We need the front and both sides of the column on a bench marking machine, 300 a year. It hides the height screw and guide rods from dust and hands, and shows the user a millimetre scale on its front.

Datum: table top, middle of the column's front face, y to the rear.
- Two steel end plates stand inside, at z 0 to 50 and 504 to 526. Each spans x -58.7 to 59.5 and y 3.5 to 57, with 4 mm corner radii. The upper has an M3 thread in its right side at y 27, z 519.
- A back panel closes the rear at y 57 to 65, between x ±59.5.
- A cap closes the top: flat at z 562 as far as x 26, then down to the right at 45°.
- The head's collar slides past with inner faces at x ±64.

The rods carry the head. This piece takes knocks and oily hands.

Back panel and end plates set an inside width of 119 mm, and the collar leaves 4.5 mm a side beyond that. I use 3 mm DC01 sheet, which makes the column 125 mm wide and leaves 1.5 mm to the collar.

One laser-cut blank with two bends gives front and sides without a seam on the visible face. The 2 mm inside radius clears the plates' 4 mm corners. The sides run back to y 65, so the back panel fits between them and can be welded there.

The top follows the cap's slope. At the bend the cut turns level, at z 530.5, so the bend ends square. The single side hole is 4 mm for an M3 screw, because a welded column won't land exactly.

A marking laser engraves the scale on the finished column: 251 ticks from z 126 to 376, 0.3 mm wide and deep. Lengths of 10, 12 and 16 mm mark ones, fives and tens, counted down from the top tick. It has no figures. Powder coat follows welding, and the scale follows the coat. Ticks cut in the blank would get about 0.08 mm of powder on each wall, which leaves 0.14 mm of their width, in the same colour as the front. Dark enamel wiped into the fresh ticks makes them readable and keeps rust out of the bared steel.

The part in CadQuery (millimetres):

```python
"""Column shell."""

import cadquery as cq

ROOMY = {3: 4, 4: 5.5}  # clearance holes where bent or welded pieces meet

COLUMN_W, COLUMN_D, COLUMN_H = 125, 65, 562
BEVEL_X = 26  # the top falls away from here at 45 degrees
SHELL_T = 3
SHELL_R = 2
COLUMN_IN = COLUMN_W / 2 - SHELL_T
BEVEL_END_Z = COLUMN_H - (COLUMN_IN - SHELL_R - BEVEL_X)  # the bend ends square
RULER_X, RULER_TOP, RULER_LENGTH, TICK_LENGTHS, TICK_W, TICK_DEPTH = -40, 376, 250, (10, 12, 16), 0.3, 0.3
SIDE_SCREW_Y, SIDE_SCREW_Z = 27, 519


def ruler_ticks():
    """Height and length of each millimetre tick."""
    return [(RULER_TOP - k, TICK_LENGTHS[(k % 5 == 0) + (k % 10 == 0)]) for k in range(RULER_LENGTH + 1)]


engraved = True

w = COLUMN_W / 2
inside = (
    cq.Workplane("XY")
    .box(2 * COLUMN_IN, COLUMN_D - SHELL_T, COLUMN_H, centered=(True, False, False))
    .edges("|Z and <Y")
    .fillet(SHELL_R)
    .translate((0, SHELL_T, 0))
)
bevel = (
    cq.Workplane("XZ")
    .polyline([(BEVEL_X, COLUMN_H), (COLUMN_IN - SHELL_R, BEVEL_END_Z), (w, BEVEL_END_Z), (w, COLUMN_H)])
    .close()
    .extrude(-COLUMN_D)
)
side_hole = (
    cq.Workplane("YZ", origin=(w, SIDE_SCREW_Y, SIDE_SCREW_Z))
    .circle(ROOMY[3] / 2)
    .extrude(-SHELL_T)
)
shell = (
    cq.Workplane("XY")
    .box(COLUMN_W, COLUMN_D, COLUMN_H, centered=(True, False, False))
    .edges("|Z and <Y")
    .fillet(SHELL_R + SHELL_T)
    .cut(inside)
    .cut(bevel)
    .cut(side_hole)
)
if engraved:
    for length in TICK_LENGTHS:
        ticks = (
            cq.Workplane("XZ")
            .pushPoints([(RULER_X + length / 2, z) for z, size in ruler_ticks() if size == length])
            .rect(length, TICK_W)
            .extrude(-TICK_DEPTH)
        )
        shell = shell.cut(ticks)

result = shell
```
